This plate is the chassis of a small classroom robot, 1,000 a year. Datum: mid-axle, x rearward, y right, in mm.

M3 screws hold:
- motor brackets at (13, ±37.9) and (28, ±37.9), whose 2.4 × 1.5 locating tabs enter at (4.7, ±28.65) and (36.3, ±28.65)
- deck pillars at (-7, ±19.5) and (45.5, ±12)
- a caster at (-112, ±15)
- battery holders at (-94.8, ±7.75) and (-94.8, ±43.75)
- a sensor board at (-105, ±33.2)

The deck's four legs stand on the plate at y ±49 to ±50, from x = -18 to -8 and from 36 to 58. Four 1.3 leads pass through at (4, 0). Cable ties 2.5 wide straddle (30, ±20.3) and (-8, 0). The 74 mm tyres run at y ±54 to ±63, their axle 15 above the plate's top. Line sensors hang outside a radius of 87.8 about (-42.4, 0). A hand may lean with 50 N between axle and caster; the cells in their holders clear the floor by 6.7. Teachers bolt on parts of their own.

Everything here is a flat pattern of holes, so I cut outline and holes in one laser set-up from 3 mm acrylic, with no tooling and no coating. The 50 N hand is worst over the four spare holes at the waist: 50 × 28.8 × 83.2 / 112 = 1,070 N mm on a section 83.2 mm wide, about 9 MPa. Midway, the sag is about 1.7 mm of the 6.7 mm available; 2 mm sheet would sag 5.6 mm.

Beside the wheels the plate narrows to 100 mm, which leaves 4 mm to each tyre's side and 4.7 mm ahead of it. The corners of these bays are rounded by 1.5 mm, because acrylic cracks from sharp ones. The nose follows an arc just inside the line sensors.

Screw and tie holes are 3.4 mm. The tab holes are 3 mm: a tab measures 2.83 mm across its corners, so the brackets sit with 0.17 mm of play. Ten 4.2 mm holes, 12.7 mm apart in their rows, are for the teacher. The barbs at the nose and the tail's flare are free shape, but the tail must run on under the deck's rear legs, to x = 58.

CAD program (CadQuery, mm):

```python
"""Base plate. x and y start at mid-axle; z = 0 is the plate's underside, 18 below the axle."""

import cadquery as cq

SIDES = {"left": -1, "right": 1}
M3_HOLE = 3.4
TIE_SPAN = 9
PLATE_T = 3
NOSE_X, NOSE_HALF = -129.5, 65.5
BARB_X, BARB_HALF = -88.5, 73.5
BAY_FRONT, BAY_REAR, BAY_HALF = -38.5, 43, 50
FIN_ROOT, FIN_X, TAIL_X = 64.5, 62, 72
SPARE_D, SPARE_PITCH = 4.2, 12.7
NOSE_HOLES_X, NOSE_HOLES_Y = -64.3, 58.5
WAIST_HOLES_X, WAIST_HOLES_Y = -28.8, 37.4
LEAD_HOLE, LEAD_HOLE_D = (4, 0), 8  # for the batteries' leads
UPPER_TIES, LOWER_TIE = [(30, s * 20.3) for s in (-1, 1)], (-8, 0)  # they take a pull off the leads' ends
TIE_HOLES = [(x, y + s * TIE_SPAN / 2) for x, y in (*UPPER_TIES, LOWER_TIE) for s in (-1, 1)]
PILLARS = [(x, s * y) for x, y in ((-7, 19.5), (45.5, 12)) for s in (-1, 1)]  # their screws' heads, on top of the deck, lie between the pins of the circuit board above it
CASE_T = 18.8
MOUNT_X = 20.5
MOTOR_FACE = 48.2  # the gear case's outer face, from the robot's middle
MOTOR_SEAT = MOTOR_FACE - CASE_T
CLAMP_T = 1.5
CLAMP_L = 34
TAB_W = 2.4
TAB_HOLE = 3
TAB_PITCH = CLAMP_L - TAB_W
CLAMP_NUT_PITCH, CLAMP_NUT_Y = 15, 8.5
CLAMP_HOLES = [(MOUNT_X + k * CLAMP_NUT_PITCH / 2, s * (MOTOR_SEAT + CLAMP_NUT_Y)) for s in (-1, 1) for k in (-1, 1)]
TAB_HOLES = [(MOUNT_X + k * TAB_PITCH / 2, s * (MOTOR_SEAT - CLAMP_T / 2)) for s in (-1, 1) for k in (-1, 1)]
CASTER_X = -112
CASTER_PITCH = 30
CASTER_HOLES = [(CASTER_X, s * CASTER_PITCH / 2) for s in (-1, 1)]
TRAY_L = 51
TRAY_X, TRAY_GAP = -70.5, 0.5  # the battery holders lie under the nose, where their weight keeps the caster down at a start and under a finger on the robot's power switch, behind the axle
TRAY_Y = (TRAY_L + TRAY_GAP) / 2
TRAY_SCREWS = [(s * 18, 24.3) for s in (-1, 1)]  # in each holder's foremost cell bay
HOLDER_HOLES = [(TRAY_X - y, s * TRAY_Y + x) for s in SIDES.values() for x, y in TRAY_SCREWS]
SENSOR_X = -105
SENSOR_HOLES = [(0, s * 33.2) for s in (-1, 1)]

edge = [(BARB_X, BARB_HALF), (BARB_X, NOSE_HALF), (BAY_FRONT, NOSE_HALF), (BAY_FRONT, BAY_HALF), (BAY_REAR, BAY_HALF), (BAY_REAR, FIN_ROOT), (FIN_X, BARB_HALF)]
plate = (
    cq.Workplane("XY")
    .moveTo(BARB_X, -BARB_HALF)
    .threePointArc((NOSE_X, 0), (BARB_X, BARB_HALF))
    .polyline(edge[1:], includeCurrent=True)
    .threePointArc((TAIL_X, 0), (FIN_X, -BARB_HALF))
    .polyline([(x, -y) for x, y in edge[-2::-1]], includeCurrent=True)
    .close()
    .extrude(PLATE_T)
)
plate = plate.edges("|Z").filter(lambda e: abs(abs(e.Center().y) - BAY_HALF) < 0.01).fillet(1.5)
plate = plate.edges("|Z").filter(lambda e: abs(e.Center().y) > FIN_ROOT - 0.01).fillet(0.5)

nose_holes = [(NOSE_HOLES_X + k * SPARE_PITCH, s * NOSE_HOLES_Y) for k in (-1, 0, 1) for s in (-1, 1)]
waist_holes = [(WAIST_HOLES_X, s * WAIST_HOLES_Y + k * SPARE_PITCH / 2) for s in (-1, 1) for k in (-1, 1)]
plate = (
    plate.faces(">Z")
    .workplane(origin=(0, 0, 0))
    .pushPoints(nose_holes + waist_holes)
    .hole(SPARE_D)
    .pushPoints([*PILLARS, *CLAMP_HOLES, *CASTER_HOLES, *HOLDER_HOLES, *TIE_HOLES, *[(SENSOR_X + x, y) for x, y in SENSOR_HOLES]])
    .hole(M3_HOLE)
    .pushPoints(TAB_HOLES)
    .hole(TAB_HOLE)
    .pushPoints([LEAD_HOLE])
    .hole(LEAD_HOLE_D)
)

result = plate
```
